Charging contacts of a mobile robot: two metal strips on its front meet the sprung poles of a dock. An insulating backing is needed between the strips and the cover.

Datum: the midpoint between the strips, on the cover's outer face.
- Strips: 132 × 18 × 2 mm, level, centred 16 mm above and below; 29 V, 15 A
- Each strip has two M4 studs, 50 mm left and right, reaching 16 mm back from its front face
- Behind the 3 mm cover, two nuts and a cable lug take 7.2 mm of one stud in each strip; the other stud has a lock nut 5 mm high
- A painted cover band ends 31 mm above the datum and should be supported there
- A bumper begins 38 mm below
- The cover is flat for 115 mm to each side
- Wiped with disinfectant; 300 a year

Stud length decides the thickness. Of 16 mm, the strip takes 2, the cover 3, and nuts and lug 7.2, which leaves 3.8. A 2 mm backing lets 1.8 mm of thread stand out beyond the last nut.

So the part is a flat plate, cut from black acetal sheet. Acetal insulates, and it melts only at about 165 °C, which helps if a poor contact warms a strip.

It is 62 mm high, 31 each way from the datum. The upper edge carries the painted band, and the lower edge stays 7 mm above the bumper. At 148 mm long it shows 8 mm beyond each end of the strips, and 6 mm above and below them. Between the two poles lie 14 mm of bare plastic.

Four 4.5 mm holes pass the studs with play, so the strips' own studs and the cover set the position. The corners are rounded to 5 mm.

The model, in OpenSCAD:

```openscad
// Contact block.

$fn = 96;

clear_m4 = 4.5;  // clearance hole, ISO 273 medium
band_z = 141;
contact_z = [94, 126];
contact_stud_x = 50;
block_z = (contact_z[0] + contact_z[1]) / 2;
block_l = 148;
block_h = 2 * (band_z - block_z);  // the white band stands on its upper edge
block_t = 2;
corner_r = 5;

module block() {
    linear_extrude(block_t)
        difference() {
            offset(r = corner_r)
                square([block_l - 2 * corner_r, block_h - 2 * corner_r], center = true);
            for (x = [-contact_stud_x, contact_stud_x], z = contact_z)
                translate([x, z - block_z])
                    circle(d = clear_m4);
        }
}

block();
```
